The yoke of a bought air slide gives the carriage too small a seat, and this part is to enlarge it. The datum is the yoke's underside and front face, on its centre line.

The yoke is 53 wide, 21 deep and 8 thick. It has vertical M4 threads right through it at ±20, 11.5 behind the front, and two M4 threads in its front face at ±5.5, 4 up.

The carriage plate stands in front, 1 mm off behind a thin sheet. It also needs two M4 threads at ±5.5, 17 down, and two 3 mm dowels at ±12.5 on the same level, which enter 7 mm.

Below the yoke there is free height. The side guards are 54 apart, and a fixed plate stands 22 behind the front face.

If the carriage catches, 210 N pull down 27.5 ahead of the front face. One per machine, 200 machines a year.

The trouble is leverage. On the yoke alone, the carriage's two screws sit 4 mm above the edge it tips on, so 210 × 27.5 = 5.8 N m would pull them with 1,440 N. A block 22 high under the yoke moves that edge down: the upper screws then work at 26 mm and the lower ones at 5, and the upper pair sees about 210 N.

It is milled from 6061-T6 and anodised. At 53 × 21 it matches the yoke, which keeps 0.5 from each guard and 1 mm from the plate behind.

Two M4 screws hold it from below. Their heads are sunk 9 mm, so that 20 mm screws reach 7 mm into the yoke.

The front has two M4 threads, 14 deep, and two dowel holes reamed to 2.98 for a press fit, drilled a little deeper than the pins go.

CAD program (CadQuery, mm):

```python
"""Yoke block. The datum, the yoke's underside and front face on its centre line, lies at (0, -40, -2); the front looks toward -y, and z points up."""

import cadquery as cq

PITCH = {3: 0.5, 4: 0.7, 5: 0.8, 6: 1}  # ISO 261 coarse threads
CLEAR = {3: 3.4, 4: 4.5, 5: 5.5, 6: 6.6}  # ISO 273 clearance holes
SINK = {4: 8, 5: 10}  # counterbores for ISO 4762 heads
DRILL_POINT = 0.3  # height of a 118 degree point, in diameters
DOWEL_DRILL = 2.8
DOWEL_SEAT = 2.98
DOWEL_LEAD = 0.3
KNUCKLE_Y = (-10, 9)
BACK_T = 8
CYLINDER_W = 54
CYLINDER_T = 21
CYLINDER_Y = KNUCKLE_Y[0] - BACK_T - CYLINDER_T / 2
YOKE_Z, YOKE_T, YOKE_HOLES, YOKE_END_HOLES = 2, 8, (-5.5, 5.5), (-20, 20)
YOKE_W, YOKE_Y = CYLINDER_W - 1, (CYLINDER_Y - CYLINDER_T / 2 - 1, CYLINDER_Y + CYLINDER_T / 2 - 1)
BLOCK_Z, BLOCK_SINK, BLOCK_THREAD = (-24, YOKE_Z - YOKE_T / 2), 9, 14  # the block under the yoke widens the carriage's seat
SCREEN_T = 1
PLATE_T = 6
BAR_T = 6
BAR_SCREW_Z = -19
BAR_DOWELS = [(x, BAR_SCREW_Z) for x in (-12.5, 12.5)]
BAR_DOWEL_L = 20


def drilled(mouth, d, depth):
    """A blind hole that ends in the drill's point; mouth is the wider profile above the drilling."""
    shoulder = mouth[-1][1]
    points = [(0, 0), *mouth, (d / 2, shoulder), (d / 2, -depth), (0, -depth - d * DRILL_POINT)]
    return cq.Workplane("XZ").polyline(points).close().revolve(360, (0, 0, 0), (0, 1, 0)).val()


def tapped(d, depth):
    """A blind thread, drilled three pitches deeper."""
    return drilled([(d / 2, 0), (d / 2, -depth)], d - PITCH[d], depth + 3 * PITCH[d])


def dowel_hole(d, depth):
    """Reamed blind, with room under the dowel."""
    mouth = [(d / 2 + DOWEL_LEAD, 0), (d / 2, -DOWEL_LEAD), (d / 2, -depth - 1)]
    return drilled(mouth, DOWEL_DRILL, depth + 2)


BLOCK_DOWEL_IN = BAR_DOWEL_L - BAR_T - PLATE_T - SCREEN_T

thread = tapped(4, BLOCK_THREAD)
dowel = dowel_hole(DOWEL_SEAT, BLOCK_DOWEL_IN)
front = cq.Workplane("XZ", origin=(0, YOKE_Y[0], 0))

seat = (
    cq.Workplane("XY", origin=(0, sum(YOKE_Y) / 2, BLOCK_Z[0]))
    .box(YOKE_W, YOKE_Y[1] - YOKE_Y[0], BLOCK_Z[1] - BLOCK_Z[0], centered=(True, True, False))
    .faces("<Z")
    .workplane(origin=(0, CYLINDER_Y, BLOCK_Z[0]))
    .pushPoints([(x, 0) for x in YOKE_END_HOLES])
    .cboreHole(CLEAR[4], SINK[4], BLOCK_SINK)
    .cut(front.pushPoints([(x, BAR_SCREW_Z) for x in YOKE_HOLES]).eachpoint(lambda loc: thread.moved(loc), True))
    .cut(front.pushPoints(BAR_DOWELS).eachpoint(lambda loc: dowel.moved(loc), True))
)

result = seat
```
